The screen housing of a robot needs its rear half: it bolts to a steel seat on the mast, carries a circuit board and a speaker, and holds the front shell. 300 a year, indoors, white.

Datum: the middle of the housing's lower edge; heights run up the back.
- Seat: reaches up to 96 mm; M4 threads at 62 mm out, heights 17 and 83; cable opening 60 x 20 mm at 25.
- Front shell: opening 202 x 164 mm with 15 mm corners. M3 inserts at 92 mm out, heights 20 and 150, with their faces 30 mm in from the back. They are screwed from behind.
- Board 100 x 56 mm, holes 92 x 48, centred at 84.
- Speaker, 36 mm across, at 140; it sounds to the rear.
- Somebody hits the stop button at the top, height 170, with 70 N from the front.

Posts, screw wells and a speaker seat on one plate make this a moulding. All of them point the same way, so a plain two-part mould forms it in ABS. The wall is 3 mm, and the outline of 201.4 x 163.4 mm leaves 0.3 mm all round in the shell.

The hard case is the hand on the stop button, because the seat ends at 96 mm and the load acts 74 mm higher. A flat 3 mm plate alone would bend about 9.5 mm. Six ribs, 15 mm high and 150 mm long, raise its stiffness some 25 times and bring that to 0.4 mm. They are 1.8 mm thick at the root, 60% of the wall, so that they leave no sink marks.

Four wells, 30 mm deep, take short M3 screws to the shell's inserts from behind. Four 9 mm posts hold the board with tapping screws. A low ring centres the speaker behind four slots, and a 56 x 16 mm slot passes the cables.

The model, in CadQuery:

```python
"""Head back."""

from math import radians, tan
import cadquery as cq

SIDES = (1, -1)
CLEAR = {3: 3.4, 4: 4.5, 5: 5.5, 6: 6.6}  # ISO 273, medium
DRAFT = 1  # degrees, on mouldings
PILOT = {2.9: 2.3, 4.2: 3.3}  # for ISO 7049 tapping screws


def grid(dx, dy, x=0, y=0):
    """The corners of a rectangle about (x, y)."""
    return [(x + a * dx / 2, y + b * dy / 2) for a in SIDES for b in SIDES]


HEAD = (208, 170, 44)
HEAD_R = 18
HEAD_WALL = 3
SEAT_HOLES = grid(124, 66, 0, 50)
HEAD_WAY = (56, 16)
HEAD_WAY_AT = 25
LID_HOLES = grid(184, 130, 0, HEAD[1] / 2)
LID_GAP = 0.3
WELL_DEPTH = 30
SCREEN_BOARD_AT = 84
SCREEN_BOARD_HOLES = (92, 48)
BOARD_BOSS = 9
SPEAKER, SPEAKER_AT = (36, 6), 140
RIB, RIBS_X = (1.8, 150, 15), (70, 76, 82)


def turned(*points):
    """A turned outline (diameter, z), revolved about z."""
    outline = [(d / 2, z) for d, z in points]
    return cq.Workplane("XZ").polyline(outline).close().revolve(360, (0, 0, 0), (0, 1, 0))


def boss(d, bore, height):
    """A moulded screw boss that stands on z = 0, cored with draft."""
    slope = 2 * tan(radians(DRAFT))
    return turned((d + slope * height, 0), (d, height), (bore, height), (bore - 0.6 * slope * height, 0))


inset = HEAD_WALL + LID_GAP
post = boss(6.4, PILOT[2.9], BOARD_BOSS)
well = turned((9, 0), (13, 0), (12, WELL_DEPTH), (CLEAR[3], WELL_DEPTH), (CLEAR[3], WELL_DEPTH - HEAD_WALL), (8, WELL_DEPTH - HEAD_WALL))

lid = (
    cq.Workplane("XY", origin=(0, HEAD[1] / 2, 0))
    .rect(HEAD[0] - 2 * inset, HEAD[1] - 2 * inset)
    .extrude(HEAD_WALL)
    .edges("|Z")
    .fillet(HEAD_R - inset)
    .faces(">Z")
    .workplane(origin=(0, 0, 0))
    .pushPoints([(0, HEAD_WAY_AT)])
    .slot2D(*HEAD_WAY)
    .cutThruAll()
    .pushPoints([(0, SPEAKER_AT + 5 * (i - 1.5)) for i in range(4)])
    .slot2D(22, 2)
    .cutThruAll()
    .pushPoints(SEAT_HOLES)
    .circle(CLEAR[4] / 2)
    .cutThruAll()
    .pushPoints(LID_HOLES)
    .circle(5)
    .cutThruAll()
    .pushPoints([(s * x, HEAD[1] / 2) for x in RIBS_X for s in SIDES])
    .rect(*RIB[:2])
    .extrude(RIB[2], taper=DRAFT)
    .pushPoints([(0, SPEAKER_AT)])
    .circle(SPEAKER[0] / 2 + 2.3)
    .circle(SPEAKER[0] / 2 + 0.3)
    .extrude(2)
)
for x, y in LID_HOLES:
    lid = lid.union(well.translate((x, y, 0)))
for x, y in grid(*SCREEN_BOARD_HOLES, 0, SCREEN_BOARD_AT):
    lid = lid.union(post.translate((x, y, HEAD_WALL)))

result = lid
```
